The last piece of a robot arm carries the tools, to ISO 9409-1-50-4-M6, under up to 28 N m. Depths count from the last joint's seam. A tool base 80 mm across ends at depth 13, with a 58 mm pocket and four M3 threads on a 70 mm circle at 45°. The tool face lies at depth 46. Between base and this part sits a translucent sealing ring, 76 mm inside and 79.6 mm outside, squeezed to 4 mm; lamps on a 50 mm circuit board, at depth 11 to 12.6, must light it from within. At depth 26 an M12 socket enters from the side at 270° and an M12 button at 0°. Their wires and the board's plugs need room down to depth 30. Splashes must stay out. 2,000 a year.

Mostly round and closely toleranced, this is turned from both ends in 6061-T6, then milled and anodised. The tool side follows the standard: a 63 mm rim, a 31.5 mm recess, four M6 threads and a 6 mm pin hole. These holes are blind and stop about 1 mm or more short of the inner room, so no water gets in through them.

Inside, a 54 mm bore runs down to depth 32.5 for wires and plugs. Its wall is thick enough for the two M12 threads, whose seats are spot-faced flat, and for the long M3 screws that pull the part onto the base. A 2 mm pilot centres it in the pocket.

The sealing ring sits on a neck turned to 76 mm. Four windows, 20 mm wide, are milled through that neck so the lamps shine on the ring. The screws lie at 45°, between the windows. They also lie inside the sealing ring: fitted dry, they would let water creep under a head, down its 3.4 mm hole to the joint and on to the lamps. So each screw is fitted with a bead of silicone sealant under its head, of the neutral-curing kind, which gives off no acid near the boards, and is tightened while the bead is wet. Whoever takes the part off cleans the seats and lays new beads.

The model, in OpenSCAD:

```openscad
// Tool flange. The last joint's seam is z = 0, and depths run along -z, so the tool face looks down.

$fn = 96;
eps = 0.01;

FLANGE_PLAY = 0.08;
LEAD_IN = 0.4;
CORE_M6 = 5;
CORE_M12 = 11;
CLEAR_M3 = 3.4;

SMALL_D = 80;

TOOL_BASE = 13;
LIGHT_H = 4;
LIGHT_WALL = 2;
TOOL_BODY = 40;
TOOL_FACE = 46;
SOCKET_Z = 26;
// ISO 9409-1-50-4-M6
ISO_RIM = 63;
ISO_RECESS = 31.5;
ISO_CIRCLE = 50;
TOOL_POCKET_D = 58;
TOOL_ROOM_D = 54;
TOOL_ROOM = 32.5;
TOOL_CIRCLE = 70;
WINDOW_W = 20;
SPOT_FACE = [15, 2];  // diameter, depth


function lean(height, angle) = height * tan(angle);

// The points of an outline whose corners [u, v, size] are chamfered.
function chamfered(corners) =
    let (n = len(corners))
    [for (k = [0 : n - 1])
        let (c = corners[k], p = [c[0], c[1]])
        each (len(c) == 2 ? [p] :
            [for (other = [corners[(k + n - 1) % n], corners[(k + 1) % n]])
                let (q = [other[0], other[1]])
                p + (q - p) * c[2] / norm(q - p)])];

module circle_of(d, n, start = 0) {
    for (k = [0 : n - 1])
        rotate([0, 0, start + 360 * k / n])
            translate([d / 2, 0, 0])
                children();
}

module under(z) {
    translate([0, 0, z])
        rotate([180, 0, 0])
            children();
}

// Looks outward from the z axis.
module side(r, angle, z) {
    rotate([0, 0, angle])
        translate([r, 0, z])
            rotate([0, 90, 0])
                children();
}

// A round hole from z = 0 down.
module bore(d, depth) {
    translate([0, 0, -depth])
        cylinder(d = d, h = depth + eps);
}

// The same with the drill's point below its depth.
module drill(d, depth) {
    r = d / 2;
    rotate_extrude()
        polygon([[0, eps], [r, eps], [r, -depth], [0, -depth - lean(r, 31)]]);
}

module tool_flange_section() {
    r = SMALL_D / 2;
    rim = (ISO_RIM - 0.02) / 2;
    recess = ISO_RECESS / 2;
    pilot = (TOOL_POCKET_D - FLANGE_PLAY) / 2;
    room = TOOL_ROOM_D / 2;
    light = -TOOL_BASE - LIGHT_H;
    polygon(chamfered([
        [0, -TOOL_BODY],
        [recess, -TOOL_BODY],
        [recess, -TOOL_FACE, LEAD_IN],
        [rim, -TOOL_FACE, LEAD_IN],
        [rim, -TOOL_BODY],
        [r, -TOOL_BODY, 0.8],
        [r, light],
        [r - LIGHT_WALL, light],
        [r - LIGHT_WALL, -TOOL_BASE, 0.3],
        [pilot, -TOOL_BASE],
        [pilot, 2 - TOOL_BASE, LEAD_IN],
        [room, 2 - TOOL_BASE, LEAD_IN],
        [room, -TOOL_ROOM],
        [0, -TOOL_ROOM]
    ]));
}

module tool_flange_holes() {
    // The M3 screws' heads are bedded in silicone sealant, as their holes end inside the sealing ring.
    under(-TOOL_BODY)
        circle_of(TOOL_CIRCLE, 4, 45) {
            drill(CLEAR_M3, TOOL_BODY - TOOL_BASE + 0.3);
            bore(6, 3.2);
        }

    // tapped M6
    under(-TOOL_FACE)
        circle_of(ISO_CIRCLE, 4, 45) {
            drill(CORE_M6, 11);
            bore(6, 9.5);
        }

    // reamed for the pin
    under(-TOOL_FACE)
        translate([ISO_CIRCLE / 2, 0, 0]) {
            bore(6, 6.5);
            drill(6 - 0.2, 6.5 + 0.6);
        }

    // socket and button, tapped M12
    for (angle = [270, 0])
        side(SMALL_D / 2, angle, -SOCKET_Z) {
            drill(CORE_M12, 14.3);
            bore(12, 14);
            bore(SPOT_FACE[0], SPOT_FACE[1]);
        }
}

difference() {
    rotate_extrude($fn = 288)
        tool_flange_section();

    // windows from the lamps to the light ring
    for (turn = [0, 90])
        rotate([0, 0, turn])
            translate([-SMALL_D / 2, -WINDOW_W / 2, 1 - TOOL_BASE - LIGHT_H])
                cube([SMALL_D, WINDOW_W, 10]);

    tool_flange_holes();
}
```
